The three coils of a power transformer stand in a row in oil, 70 mm apart at the closest. A barrier is wanted in each of the two gaps, to divide the oil between the phases.

Widths are from the core's centre plane, heights from the top of the lead racks' lower arms.

- A lead rack stands at each side of the gap. Its upright begins 660 out, and its upper arm 1,865 up. The barrier is held on the racks' rear faces.
- Only 10 mm is free between those faces and the next coil's rings.
- Leads run through the uprights from 731 outward.
- The high-voltage windings reach from 240 to 1,590 up, and the coils' rings are 1,280 across.
- In one gap a 115 kV lead, 24 thick over its paper, climbs the barrier's rear face 600 left of centre. It needs tying at 455 and 1,205.
- Mineral oil, up to 100 C.
- 120 a year, all alike.

Only 10 mm is free behind the racks, so the barrier is a single flat sheet of pressboard, 6 mm thick. That leaves 4 mm to the next coil's rings. Pressboard insulates and soaks up the oil, and a flat sheet only needs cutting out.

It is 1,400 wide. Each edge laps 40 mm over a rack's upright, where it is glued, and stays 31 mm short of the nearest lead. It also stands 60 beyond the coils' rings on both sides.

The height is 1,670, from 85 to 1,755. This fits between the racks' arms and covers the high-voltage windings with at least 155 to spare at each end.

Two pairs of 10 mm holes, 40 apart, take cord ties round the 24 mm lead. Only one barrier carries that lead, but both are drilled, so either fits either gap. The corners are rounded to 40.

CAD program (FreeCAD, mm):

```python
"""Phase barrier. x = 0 is the core's centre plane, and y = 0 the face that is glued to the racks.
z = 0 lies 695 below the top of the racks' lower arms."""

import FreeCAD as App
import Part
from FreeCAD import Vector

BACK = Vector(0, 1, 0)
BOTH = (-1, 1)
DELTA_X = 600
PHASE_BARRIER = dict(x=700, low=780, high=2450, t=6, r=40, ties=(1150, 1900), hole=10, pitch=40)  # the 115 kV lead is tied to it


def make_phase_barrier():
    b = PHASE_BARRIER
    plate = Part.makeBox(2 * b["x"], b["t"], b["high"] - b["low"], Vector(-b["x"], 0, b["low"]))
    corners = [e for e in plate.Edges if abs(e.BoundBox.YLength - b["t"]) < 0.01]
    plate = plate.makeFillet(b["r"], corners)
    holes = [
        Part.makeCylinder(b["hole"] / 2, b["t"] + 2, Vector(side * b["pitch"] / 2 - DELTA_X, -1, z), BACK)
        for z in b["ties"]
        for side in BOTH
    ]
    return plate.cut(holes)


result = make_phase_barrier()
Part.show(result)
```
